This part joins a golf-cart umbrella holder to its handle clamp. We need 50,000 a year, for outdoor use.

Datum: the centre of the flat underside. Two M6 × 55 hexagon bolts (heads 10 mm across flats, 4 high) hang down through it, 50 mm apart; at least 50 mm must show below, and they must not turn. The tilt axis runs parallel to the line of the bolts, 42 mm up. Midway between the bolts, the umbrella tube's disc meets yours: 42 mm across, 12 pointed radial V teeth, 4 mm high at the rim, a groove straight up, root planes 4.5 mm apart. An M6 screw follows the axis; its knob bears on a 13 mm circle, 12 mm behind your root plane.

A flat clamp plate lies under the base. Without it, the underside must cradle handles over 31 mm.

Loads: 500 N per bolt, and 53 N sideways in any direction, 190 mm above the tilt axis.

The sideways pull puts 53 N × 216 mm = 11.4 N m on the neck where it leaves the bar, so the neck decides the shape. I mould it in PA6-GF30, with the tool opening along the tilt axis; teeth, ribs and channel then draw together, and one slide forms the underside's notch and bolt holes.

The bar is 70 × 17.5 × 15.5 mm. A channel, open at both ends and about 10.4 mm wide at the bolts, keys their heads. Its floor is 4.5 mm thick at the ends, which leaves just over 50 mm of bolt below, and it rises to 7.5 mm over the notch.

The neck has two side walls, a 3 mm front web and a 4.5 mm spine from the channel's floor to the hub. It sweeps into the disc's back at R15. A deck, 12 mm long and 3 thick, ties the channel's walls to the spine so that they don't twist.

The disc is hollowed behind, with five 2 mm ribs; the spine takes the place of a sixth. Its tooth roots are relieved by 0.25 mm, so the flanks seat before the crests touch.

The model, in FreeCAD:

```python
"""Base."""

from math import asin, cos, radians, sin, sqrt, tan
import FreeCAD as App
import Part
from FreeCAD import Vector

DRAFT, LONG_DRAFT, STEEP_DRAFT = 1, 0.5, 3
SLOPE, LONG_SLOPE = tan(radians(DRAFT)), tan(radians(LONG_DRAFT))
WALL, RIB = 2.5, 2
EDGE_R, ROOT_R, BREAK_R = 1, 0.8, 0.5
M6 = 6
M6_CLEAR = 6.6
BOLT_SPACING = 50
DISC_R, DISC_RIBS, RIB_SUNK = 21, 6, 2
TEETH, TOOTH_H = 12, 4
RELIEF_W, RELIEF_DEPTH = 1.2, 0.25  # the roots clear the pointed crests, so that the flanks seat
TOOTH_STEP, MESH_H = 360 / TEETH, TOOTH_H + 2 * RELIEF_DEPTH
DISC_FLOOR, PIVOT_HOLE = 1.2, 6.4
HOOD_DEPTH = 24
BAR_L, BAR_W, BAR_H, BAR_END_R = 70, 17.5, 15.5, 3
CHANNEL_W, CHANNEL_FLOOR = 10.6, 4.5  # keys the ISO 4017 M6 heads
BRIDGE_L, BRIDGE_H = 36, 7.5  # the channel's floor rises over the notch
NECK_FOOT, NECK_H, NECK_WEB = 18, 23.5, 3
NECK_ROOT_R = 2  # the neck's sharp root is rounded to bear a cross wind
NECK_BLEND_R = 15  # its walls sweep up into the disc's back, and run on through it
SPINE, SPINE_TOE, SPINE_NOSE = 4.5, 9, 2  # a third wall between them, from the channel's floor to the hub
DECK_L, DECK_T = 12, 3  # a deck closes the channel in front of the web, so that it doesn't twist there
PIVOT_H, BASE_DISC_DEPTH = 42, 12
NOTCH_W, NOTCH_DEPTH, NOTCH_SEAT = 22.5, 2.5, 3.5
RECESS_DEPTH = 1
LINER_T = RECESS_DEPTH
HANDLE_D = 25  # with LINER_T it sets the notch's seat radius, 13.5; the base has no liner, and handles over 31 bear on the blends
SEAT_R, SEAT_BLEND_R = HANDLE_D / 2 + LINER_T, 9.5
COLLAR_D = 13

ORIGIN, Z_AXIS = Vector(0, 0, 0), Vector(0, 0, 1)


def polygon(points):
    """A flat face with these corners."""
    return Part.Face(Part.makePolygon(points + points[:1]))


def turned(points):
    """A profile of radii and heights, revolved around the z axis."""
    return polygon([Vector(r, 0, z) for r, z in points]).revolve(ORIGIN, Z_AXIS, 360)


def toothed_disc(depth):
    """A disc under z = 0 with pointed teeth on top; their flanks run to one point, so that two discs bear fully."""
    half = radians(TOOTH_STEP / 2)
    side, rise = DISC_R * tan(half), TOOTH_H / 2 * (1 + 1 / cos(half))
    root, shoulder = -TOOTH_H / 2, RELIEF_W / 2
    flank = root + shoulder * rise / side
    vee = [(0, root - RELIEF_DEPTH), (shoulder, flank), (2 * side, root + 2 * rise),
           (-2 * side, root + 2 * rise), (-shoulder, flank)]
    # the groove is a pyramid; it runs on past the crests and the rim
    apex = Vector(0, 0, MESH_H / 2)
    end = [apex + Vector(DISC_R, y, z) * 2 for y, z in vee]
    outlines = [end] + [[apex, b, a] for a, b in zip(end, end[1:] + end[:1])]
    groove = Part.makeSolid(Part.makeShell([polygon(outline) for outline in outlines]))
    disc = turned([(M6 / 2, -depth), (DISC_R - depth * SLOPE, -depth), (DISC_R, 0),
                   (DISC_R - MESH_H * SLOPE, MESH_H), (M6 / 2, MESH_H / 2 * (1 + M6 / 2 / DISC_R))])
    for i in range(TEETH):
        disc = disc.cut(groove.rotated(ORIGIN, Z_AXIS, i * TOOTH_STEP))
    return disc


def disc_hollow(depth, hub_d):
    """The room between rim, hub and ribs in the back of a disc, with the pivot hole."""
    rim, hub, reach = DISC_R - WALL, hub_d / 2, HOOD_DEPTH + WALL
    rib_h = depth - RIB_SUNK
    tip = RIB / 2 - rib_h * LONG_SLOPE
    rib = polygon([
        Vector(RIB, -RIB / 2, 0), Vector(RIB, RIB / 2, 0), Vector(RIB, tip, -rib_h), Vector(RIB, -tip, -rib_h)
    ]).extrude(Vector(DISC_R, 0, 0))
    hole_r = PIVOT_HOLE / 2
    hole = turned([(0, -reach), (hole_r + reach * SLOPE, -reach), (hole_r, 0),
                   (hole_r + reach * SLOPE, reach), (0, reach)])
    hollow = turned([(0, -depth), (0, -reach), (rim + reach * SLOPE, -reach), (rim, -DISC_FLOOR),
                     (hub + depth * SLOPE, -DISC_FLOOR), (hub, -depth)])
    for i in range(DISC_RIBS):
        hollow = hollow.cut(rib.rotated(ORIGIN, Z_AXIS, i * 360 / DISC_RIBS))
    floor_edges = [e for e in hollow.Edges if e.CenterOfMass.z > -DISC_FLOOR - 0.01]
    return hollow.makeFillet(ROOT_R, floor_edges).fuse(hole)


def jaw_opening(width, depth, seat_depth):
    """A flat recess for flat handles, with a round seat in its middle."""
    top_x = width / 2 - depth * tan(radians(STEEP_DRAFT))
    # the blends touch the flat at blend_x, and the seat at (seat_x, seat_y)
    centre, reach = seat_depth - SEAT_R, SEAT_R + SEAT_BLEND_R
    rise = depth + SEAT_BLEND_R - centre
    blend_x = sqrt(reach**2 - rise**2)
    seat_x, seat_y = blend_x * SEAT_R / reach, centre + rise * SEAT_R / reach
    # the middle of a blend
    half = asin(blend_x / reach) / 2
    mid_x, mid_y = blend_x - SEAT_BLEND_R * sin(half), depth + SEAT_BLEND_R * (1 - cos(half))

    def point(x, z):
        return Vector(x, BAR_W, z)

    flats = Part.makePolygon([
        point(-blend_x, depth), point(-top_x, depth), point(-width / 2, 0),
        point(width / 2, 0), point(top_x, depth), point(blend_x, depth)
    ])
    arcs = [
        Part.Arc(point(blend_x, depth), point(mid_x, mid_y), point(seat_x, seat_y)),
        Part.Arc(point(seat_x, seat_y), point(0, seat_depth), point(-seat_x, seat_y)),
        Part.Arc(point(-seat_x, seat_y), point(-mid_x, mid_y), point(-blend_x, depth)),
    ]
    outline = Part.Wire(flats.Edges + [arc.toShape() for arc in arcs])
    return Part.Face(outline).extrude(Vector(0, -2 * BAR_W, 0))


def side_profile(points):
    """A side profile of the base, extruded past both of its sides."""
    return polygon([Vector(x, BAR_W, z) for x, z in points]).extrude(Vector(0, -2 * BAR_W, 0))


def corner(profile, x, z):
    """The edge of a side profile at this corner."""
    return min(profile.Edges, key=lambda e: e.CenterOfMass.distanceToPoint(Vector(x, 0, z)))


def drafted_slab(profile, width):
    """A side profile of the base, so wide at the parting and drafted toward both ends."""
    tip = width / 2 - BAR_L * LONG_SLOPE
    plan = [(-BAR_L, -tip), (0, -width / 2), (BAR_L, -tip), (BAR_L, tip), (0, width / 2), (-BAR_L, tip)]
    slab = polygon([Vector(x, y, 0) for x, y in plan]).extrude(Vector(0, 0, 2 * PIVOT_H))
    return slab.common(profile)


end, top = BAR_L / 2, 2 * PIVOT_H - NECK_H
end_h, foot_h = BAR_H - end * LONG_SLOPE, BAR_H - NECK_FOOT * LONG_SLOPE
side = side_profile([(-end, 0), (end, 0), (end, end_h), (NECK_FOOT, foot_h), (BASE_DISC_DEPTH, NECK_H),
                     (BASE_DISC_DEPTH, top), (0, top), (0, BAR_H), (-end, end_h)])
side = side.makeFillet(
    BAR_END_R, [corner(side, -end, end_h), corner(side, end, end_h), corner(side, NECK_FOOT, foot_h)]
)
side = side.makeFillet(NECK_ROOT_R, [corner(side, 0, BAR_H)])
side = side.makeFillet(NECK_BLEND_R, [corner(side, BASE_DISC_DEPTH, NECK_H)])
web = side_profile([(0, 0), (NECK_WEB, 0), (NECK_WEB, NECK_H), (0, NECK_H)])
under = BAR_H - DECK_T
deck = side_profile(
    [(0, under), (0, NECK_H), (-DECK_L, NECK_H), (-DECK_L, under + DECK_L * SLOPE)]
).common(side)
rim, hub = PIVOT_H - DISC_R + BREAK_R, PIVOT_H - COLLAR_D / 2 + EDGE_R
spine = side_profile([(-NECK_FOOT, SPINE_TOE), (-NECK_FOOT, 0), (NECK_FOOT, 0), (NECK_FOOT, foot_h),
                      (BASE_DISC_DEPTH, NECK_H), (BASE_DISC_DEPTH, hub), (0, hub), (-SPINE_NOSE, rim)])
spine = spine.makeFillet(NECK_BLEND_R, [corner(spine, BASE_DISC_DEPTH, NECK_H)])
disc = (
    toothed_disc(BASE_DISC_DEPTH)
    .rotated(ORIGIN, Z_AXIS, TOOTH_STEP / 2)  # half a tooth on from the tube's
    .cut(disc_hollow(BASE_DISC_DEPTH, COLLAR_D))  # ribbed back
)

# bar and neck
base = drafted_slab(side, BAR_W)
end_edges = [e for e in base.Edges if abs(e.CenterOfMass.x) > end - 0.01 and abs(e.CenterOfMass.y) > 1]
base = base.makeFillet(EDGE_R, end_edges)
# channel for the bolt heads, open at both ends
narrowing = end * LONG_SLOPE
waist = CHANNEL_W / 2 - narrowing
channel = polygon([
    Vector(-end, -CHANNEL_W / 2, 0), Vector(0, -waist, 0), Vector(end, -CHANNEL_W / 2, 0),
    Vector(end, CHANNEL_W / 2, 0), Vector(0, waist, 0), Vector(-end, CHANNEL_W / 2, 0)
]).extrude(Vector(0, 0, 2 * PIVOT_H))
channel = channel.common(side_profile([
    (-end, CHANNEL_FLOOR), (0, CHANNEL_FLOOR + narrowing), (end, CHANNEL_FLOOR),
    (end, 2 * PIVOT_H), (-end, 2 * PIVOT_H)
]))
base = base.cut(channel)
bridge = polygon([
    Vector(-BRIDGE_L / 2, CHANNEL_W / 2, CHANNEL_FLOOR),
    Vector(BRIDGE_L / 2, CHANNEL_W / 2, CHANNEL_FLOOR),
    Vector(0, CHANNEL_W / 2, BRIDGE_H)
]).extrude(Vector(0, -CHANNEL_W, 0))
base = base.fuse(bridge).removeSplitter()
# web, deck and spine; the neck's front corners stay square, since they lie on the parting
for profile, width in [(web, BAR_W), (deck, CHANNEL_W), (spine, SPINE)]:
    base = base.fuse(drafted_slab(profile, width)).removeSplitter()
# handle notch and bolt holes
base = base.cut(jaw_opening(NOTCH_W, NOTCH_DEPTH, NOTCH_SEAT))
for x in (-BOLT_SPACING / 2, BOLT_SPACING / 2):
    base = base.cut(Part.makeCylinder(M6_CLEAR / 2, 2 * BAR_H, Vector(x, 0, 0)))
# toothed disc
disc = disc.rotated(ORIGIN, Vector(0, 1, 0), -90).translated(Vector(0, 0, PIVOT_H))
base = base.fuse(disc).removeSplitter()

result = base
Part.show(result)
```
